- A shelf that carries a lift-off plastic tray in a delivery robot. Datum: the tray's centre; x across, y rearward.
- Tray: 496 mm in y, 409 in x, corners of 68 mm radius. Its front notch is 184 wide at the mouth, 116 at the root and 30 deep. At front and rear a lip hangs 5 mm down, its inner face 3 mm inside the outline.
- Three pegs under the tray at x -120, 0 and 120: 7 mm at the root, 5 long. The tray may grow with heat.
- Pillar faces stand at x ±210. Brackets 104 mm long offer M4 threads at x ±190, 40 mm to each side of their middles. On the four levels the middles lie at y -50, -10, 30 and 70. One part must fit all levels.
- Load: 10 kg, at worst on the front edge. The tray must not slide off sideways.
- Wiped daily; 12,000 a year.

The top level is hardest: its bracket ends at y 18, so the front hangs out some 260 mm. With 49 N on each front corner, flat 3 mm aluminium would droop about 8 mm at the sides. Bending up a 20 mm rail along each side makes it some twelve times stiffer there, and leaves under 1 mm at about 37 MPa. The rails also fence the tray in, with 1.5 mm of play each side.

So it is one sheet of 5052, which bends well, laser cut and powder coated. It is 418 mm over the rails and 486 long, so the tray's lips cover its ends.

Six countersunk holes a side, 40 mm apart from y -90 to 110, suit all four levels; each level uses two a side. The heads lie flush under the tray.

A round 7.6 mm hole centres the middle peg. Slots of 12 × 8 mm take the outer two, which stop the tray turning but let it grow. Each rail also has four 4 mm holes.

The part in OpenSCAD (millimetres):

```openscad
// Tray carrier.

$fn = 96;
eps = 0.01;

SIDES = [1, -1];  // the robot's left (+X), then its right
TRAY_L = 496;
TRAY_NOTCH = [92, 58, 30];  // half width at the mouth and at the root, depth
TRAY_PEGS = [-120, 0, 120];
PEG_HOLE = 7.6;
PEG_SLOT = [12, 8];
TRAY_SINK = [5, 9];  // the carrier's countersinks
LEVELS = 4;
CARRIER_T = 3;
CARRIER_HALF = 209;
CARRIER_INSET = 5;
RAIL_H = 20;
RAIL_L = 386;
RAIL_HOLES = [-159, -64, -53, -28];
RAIL_HOLE_D = 4;
RAIL_HOLE_Z = 11;
SPINE_Y = -50;
LEVEL_SHIFT = 40;
TRAY_SCREW_X = 190;

TRAY_HOLES = [for (s = SIDES, k = [-1 : LEVELS]) [s * TRAY_SCREW_X, SPINE_Y + LEVEL_SHIFT * k]];

half = CARRIER_HALF - 2 * CARRIER_T;
l = RAIL_L / 2;
h = RAIL_H - 2 * CARRIER_T;
end = TRAY_L / 2 - CARRIER_INSET;

function xy(p) = [p[0], p[1]];
function unit(v) = v / norm(v);
function arc(r, from, sweep, n) = [for (i = [0 : n]) r * [cos(from + sweep * i / n), sin(from + sweep * i / n)]];

// The points of one corner, rounded by the third number of p.
function corner(before, p, after) =
    p[2] == 0 ? [xy(p)] :
    let (
        c = xy(p),
        r = p[2],
        a = unit(xy(before) - c),
        b = unit(xy(after) - c),
        half_angle = acos(a * b) / 2,
        centre = c + unit(a + b) * r / sin(half_angle),
        start = c + a * r / tan(half_angle) - centre,
        turn = 180 - 2 * half_angle,
        sweep = cross(a, b) < 0 ? turn : -turn
    )
    [for (q = arc(r, atan2(start[1], start[0]), sweep, ceil(turn / 2))) centre + q];

// A flat polygon; the third number rounds that corner.
module outline(points) {
    n = len(points);
    polygon([for (i = [0 : n - 1])
        each corner(points[(i + n - 1) % n], points[i], points[(i + 1) % n])]);
}

// An outline from its +X half.
function symmetric(points) = concat(
    points,
    [for (i = [len(points) - 1 : -1 : 0]) [-points[i][0], points[i][1], points[i][2]]]
);

module slot(size) {
    hull()
        for (s = [1, -1])
            translate([s * (size[0] - size[1]) / 2, 0])
                circle(d = size[1]);
}

module floor_sheet() {
    linear_extrude(CARRIER_T)
        difference() {
            // it bears the tray out to its rim
            outline(symmetric([
                [TRAY_NOTCH[1] + 2, TRAY_NOTCH[2] - end, 30],
                [TRAY_NOTCH[0] + 2, -end, 20],
                [half - 17, -end, 60],
                [half - 6, -l, 0],
                [half, -l, 0],
                [half, l, 0],
                [half - 6, l, 0],
                [half - 17, end, 60]
            ]));
            for (x = TRAY_PEGS)
                if (x != 0)
                    translate([x, 0]) slot(PEG_SLOT);
        }
}

// A bend and its leg, on the +X side.
module side_rail() {
    t = CARRIER_T;
    translate([half, 0, 2 * t])
        rotate([90, 0, 0])
            linear_extrude(RAIL_L, center = true)
                polygon(concat(
                    [[-eps, -2 * t]],
                    arc(2 * t, -90, 90, 24),
                    [[2 * t, eps], [t, eps]],
                    arc(t, 0, -90, 24),
                    [[-eps, -t]]
                ));
    translate([half + t, 0, 2 * t])
        rotate([90, 0, 90])
            linear_extrude(t)
                outline([
                    [-l, 0, 0],
                    [-l, 2, 0],
                    [24 - l, h, 45],
                    [l - 5, h, 8],
                    [l, 3, 0],
                    [l, 0, 0]
                ]);
}

module countersink_hole(d, sink_d, depth) {
    sink = (sink_d - d) / 2;
    translate([0, 0, -depth - eps])
        cylinder(d = d, h = depth + 2 * eps);
    translate([0, 0, -sink])
        cylinder(r1 = d / 2, r2 = sink_d / 2 + eps, h = sink + eps);
}

difference() {
    union() {
        floor_sheet();
        // the side rails
        side_rail();
        mirror([1, 0, 0]) side_rail();
    }

    for (s = SIDES, y = RAIL_HOLES)
        translate([s * (CARRIER_HALF - 4), y, RAIL_HOLE_Z])
            rotate([0, s * 90, 0])
                cylinder(d = RAIL_HOLE_D, h = 4.5);

    // each level takes four; the tray covers them all
    for (p = TRAY_HOLES)
        translate([p[0], p[1], CARRIER_T])
            countersink_hole(TRAY_SINK[0], TRAY_SINK[1], CARRIER_T);

    translate([0, 0, -1])
        cylinder(d = PEG_HOLE, h = CARRIER_T + 1.5);
}
```
